The rear of a hollow robot motor is closed by this part, which also holds the rear shaft bearing. The motor housing ends in a 114 mm bore and a 129.9 mm outside, with four M4 threads on a 122 mm circle at 45° to X; it stands in a 130 mm bore. The motor's windings end 1.5 mm inside the housing's end face. The bearing, 35 × 47 × 7 mm, begins 2.5 mm inside the housing's end face. It must slide, pushed by a wave spring behind it, 1.9 mm high when free and 1.5 mm when fitted. On the far side a 5.5 N m brake and a circuit board share three M3 fixings on an 83 mm circle, the first on +Y. A heat sink that brings about 7 W is fixed by M3 screws at (±16, -40). The motor leads pass in a 10 mm sleeve at (0, -50). 400 a year.

Bearing seat and centring spigot must run true to each other, so the plate is turned from bar. 6061 also leads the electronics' heat on into the housing.

The disc is 129.5 mm across and 7 mm thick. A spigot of 113.96 mm, 1 mm high, centres it. The bearing's bore is 47.04 mm, loose enough to slide, and 8.5 mm deep: 7 for the bearing and 1.5 for the spring. A 1 mm lip behind holds the spring. A 52 mm boss carries the seat 2.5 mm into the housing, so the plate need not be thicker.

All five M3 threads go right through, 8 mm with the spigot, which is more than two diameters. The windings lie 0.5 mm beyond the spigot, so no screw may stand out of it. The brake's torque puts only 5.5 / (3 × 0.0415) = 44 N on each of its fixings.

CAD program (CadQuery, mm):

```python
"""Bearing plate 40. The rear bearing slides in it, against a wave spring.
Z = 0 is the mouth of the robot's link; the motor housing's end face lies at z = -93.5, and +Z points into the housing."""

import cadquery as cq

CLEARANCE = {2.5: 2.9, 3: 3.4, 4: 4.5, 5: 5.5, 6: 6.6, 8: 9, 10: 11, 12: 13.5, 16: 17.5}
SLIP = 0.04
LEAD_IN = 0.4

STANDOFF_START = 90
MOTOR_LEAD = 270
WAVE_SPRING = 1.5
SPREADER_SCREWS = [(-16, -40), (16, -40)]

# Screw circles are (thread, count, diameter).
motor_d = 114  # stator diameter
ball_d, ball_width = 47, 7  # shaft bearing: outside, width
housing_d, thickness = 130, 7  # diameter behind the flange, bearing plate
screws = (4, 4, 122)
standoffs = (3, 3, 83)
lead = (50, 10)  # motor leads: radius, hole

end = -93.5  # of the housing
rear_ball = end + 1 + WAVE_SPRING  # the shaft's shoulder at its rear bearing
plate_end = end - thickness

pilot, ball, lip = motor_d - SLIP, ball_d + SLIP, rear_ball - ball_width - WAVE_SPRING
outside = housing_d - 0.5

# The half section of a turned piece, in XZ.
plate = (
    cq.Workplane("XZ")
    .polyline([
        (ball / 2, rear_ball - LEAD_IN),
        (ball / 2 + LEAD_IN, rear_ball),
        ((ball_d + 5) / 2, rear_ball),
        ((ball_d + 5) / 2, end + 1),
        (pilot / 2 - 0.3, end + 1),
        (pilot / 2, end + 1 - 0.3),
        (pilot / 2, end),
        (outside / 2, end),
        (outside / 2, plate_end + LEAD_IN),
        (outside / 2 - LEAD_IN, plate_end),
        (ball / 2 - 2, plate_end),
        (ball / 2 - 2, lip),
        (ball / 2, lip),
    ])
    .close()
    .revolve(360, (0, 0, 0), (0, 1, 0))
)

bearing_plate_holes = (
    cq.Workplane("XY", origin=(0, 0, plate_end - 1))
    .polarArray(screws[2] / 2, 180 / screws[1], 360, screws[1])
    .circle(CLEARANCE[screws[0]] / 2)
    .polarArray(lead[0], MOTOR_LEAD, 360, 1)
    .circle(lead[1] / 2)
    .polarArray(standoffs[2] / 2, STANDOFF_START, 360, standoffs[1])
    .circle(standoffs[0] / 2)
    .pushPoints(SPREADER_SCREWS)
    .circle(3 / 2)
    .extrude(thickness + 3)
)

result = plate.cut(bearing_plate_holes)
```
